- Purpose: a cyan bar of light across a running robot's forehead, seen from the front at night.
- Datum: head's vertical axis, X forward, Y left; heights from the nodding axis, mm.
- Source: an LED module, 30 wide and 8 high, centred at z = 109, with its front face at x = 18. It must not be touched.
- Window: a round-ended slot in the dark visor, 66.1 × 6.1, centred at z = 109. The visor is about 1 thick there, and its face curves from x = 55 in the middle to about 50 at the slot's ends.
- The bar should be lit over its full width and lie flush with the visor.
- A camera sits below, up to z = 91.
- 50 a year.

The lamp is 30 mm wide and the window 66, with some 36 mm between them. A thin lens in the slot would glow only in the middle. This is a solid guide instead, which collects light at the lamp and spreads it on the way forward.

Its back face is 30 mm wide and stands 1 mm off the lamp. The sides flare until they reach the full 66 mm, about 15 mm further forward, and run on from there to the visor. The height is 6 mm throughout, so as drawn it passes the slot with 0.05 mm all round and stays well above the camera. A resin print of this length can come out 0.1 to 0.2 mm too long, so one that binds is rubbed down at its round ends until it slides in, and polished there again. The front follows the head's curve and finishes flush.

The long body also steadies itself in the slot while it is bonded to the visor.

It has to pass light and has a curved face, and only 50 are needed. Printing in tinted clear resin does this without a mould.

Left clear, the guide would miss the full width: from straight ahead, only the middle 33 mm or so would shine. Light reaches the ends too, but it slants outward by 30° or more and would leave to the sides. A matt face alone would turn only a small part of that straight ahead. The whole front face is therefore rubbed matt with 240 grit and sprayed with translucent white lacquer before bonding, in thin coats until the lit lamp's outline no longer shows through. The lacquer scatters widely, so that the ends shine forward too; the other faces are masked and stay glossy. The ends still get only about a fifth of the middle's light and look dimmer, so the first one has to be judged in the dark.

The part in FreeCAD (millimetres):

```python
"""Brow light."""

import math
import FreeCAD as App
import Part
from FreeCAD import Vector

HEAD_ROWS = [(6, -41, 45, -42, 42, 2.1), (16, -42, 50, -42, 42, 2.1), (38, -47, 53, -46, 46, 2.3), (68, -57, 54, -53, 53, (2.6, 2.2)),
             (98, -61, 54, -56, 56, (2.8, 2.2)), (118, -55, 56, -54, 54, (2.8, 2.2)), (133, -42, 57, -46, 46, (2.7, 2.2)),
             (143, -23, 48, -32, 32, 2.3), (148, -4, 30, -16, 16, 2.1), (149, 6, 19, -6, 6, 2)]
BROW_LIGHT_Z, BROW_LIGHT = 109, (60, 6)
MAST_X = (-14, 14)
LAMP = (4, 30, 8)
FAR = 500


def both(half):
    return -half, half


def spline(points, start, end):
    """A cubic spline through points at the parameters 0, 1, 2..., with the given end derivatives."""
    last = len(points) - 1
    poles = [points[0], points[0] + start * (1 / 3), *points[1:-1], points[-1] - end * (1 / 3), points[-1]]
    # The inner poles settle quickly, as each depends mostly on its own point
    for _ in range(40):
        for k in range(2, last + 1):
            a = 1 / 4 if k == 2 else 1 / 6
            b = 1 / 4 if k == last else 1 / 6
            poles[k] = (points[k - 1] - poles[k - 1] * a - poles[k + 1] * b) * (1 / (1 - a - b))
    curve = Part.BSplineCurve()
    curve.buildFromPolesMultsKnots(poles, [4] + [1] * (last - 1) + [4], [float(k) for k in range(last + 1)], False, 3)
    return curve.toShape()


def section(z, u0, u1, v0, v1, front, back):
    """A rounded outline over two spans, with a fullness for each half."""
    u, v, edges = (u0 + u1) / 2, (v0 + v1) / 2, []
    for deep, power in ((u1 - u, front), (u0 - u, back)):
        turns = [k * math.pi / 400 for k in range(401)]
        fine = [Vector(u + deep * (math.sin(t) ** (2 / power) if 0 < k < 400 else 0),
                       v + (v1 - v) * math.copysign(abs(math.cos(t)) ** (2 / power), math.cos(t)), z)
                for k, t in enumerate(turns)]
        run = [0]
        for a, b in zip(fine, fine[1:]):
            run.append(run[-1] + (b - a).Length)
        points, i = [fine[0]], 0
        for k in range(1, 12):
            s = run[-1] * k / 12
            while run[i + 1] <= s:
                i += 1
            points.append(fine[i] + (fine[i + 1] - fine[i]) * ((s - run[i]) / (run[i + 1] - run[i])))
        points.append(fine[-1])
        way = Vector(math.copysign(run[-1] / 12, deep), 0, 0)
        edges.append(spline(points, way, way * -1))
    return Part.Wire(edges)


def even(rows, count=22):
    """Rows at even steps, on curves that pass through the given ones and never overshoot them."""
    steps = [math.hypot(b[0] - a[0], max(abs(v - u) for u, v in zip(a[1:5], b[1:5]))) for a, b in zip(rows, rows[1:])]
    rates = [[(v - u) / h for u, v in zip(a, b)] for a, b, h in zip(rows, rows[1:], steps)]
    slopes = [rates[0], *([2 * p * q / (p + q) if p * q > 0 else 0 for p, q in zip(a, b)] for a, b in zip(rates, rates[1:])), rates[-1]]
    for i in range(count):
        s, k = i * sum(steps) / (count - 1), 0
        while k < len(steps) - 1 and s > steps[k]:
            s, k = s - steps[k], k + 1
        t, h = s / steps[k], steps[k]
        yield [(1 + 2 * t) * (1 - t) ** 2 * a + t * (1 - t) ** 2 * h * p + t * t * (3 - 2 * t) * b + t * t * (t - 1) * h * q
               for a, b, p, q in zip(rows[k], rows[k + 1], slopes[k], slopes[k + 1])]


def body(rows):
    """A smooth solid through rows."""
    rows = [(*r[:5], *(r[5] if isinstance(r[5], tuple) else (r[5], r[5]))) for r in rows]
    return Part.makeLoft([section(*row) for row in even(rows)], True, False, False, 8)


def brow_slot():
    y, r = BROW_LIGHT[0] / 2, BROW_LIGHT[1] / 2
    low, high = BROW_LIGHT_Z - r, BROW_LIGHT_Z + r
    return Part.Face(Part.Wire([
        Part.LineSegment(Vector(0, -y, low), Vector(0, y, low)).toShape(),
        Part.Arc(Vector(0, y, low), Vector(0, y + r, BROW_LIGHT_Z), Vector(0, y, high)).toShape(),
        Part.LineSegment(Vector(0, y, high), Vector(0, -y, high)).toShape(),
        Part.Arc(Vector(0, -y, high), Vector(0, -y - r, BROW_LIGHT_Z), Vector(0, -y, low)).toShape(),
    ]))


def make_brow_light():
    # The front face is rubbed matt and lacquered translucent white, so that its ends shine forward too
    guide = brow_slot().extrude(Vector(FAR, 0, 0))
    corners = [(MAST_X[1] + LAMP[0] + 1, y) for y in both(LAMP[1] / 2)] + [(70, y) for y in both(-75)]
    outline = Part.makePolygon([Vector(x, y, -FAR) for x, y in corners + corners[:1]])
    guide = guide.common(Part.Face(outline).extrude(Vector(0, 0, 2 * FAR)))
    return guide.common(body(HEAD_ROWS))


result = make_brow_light()
Part.show(result)
```
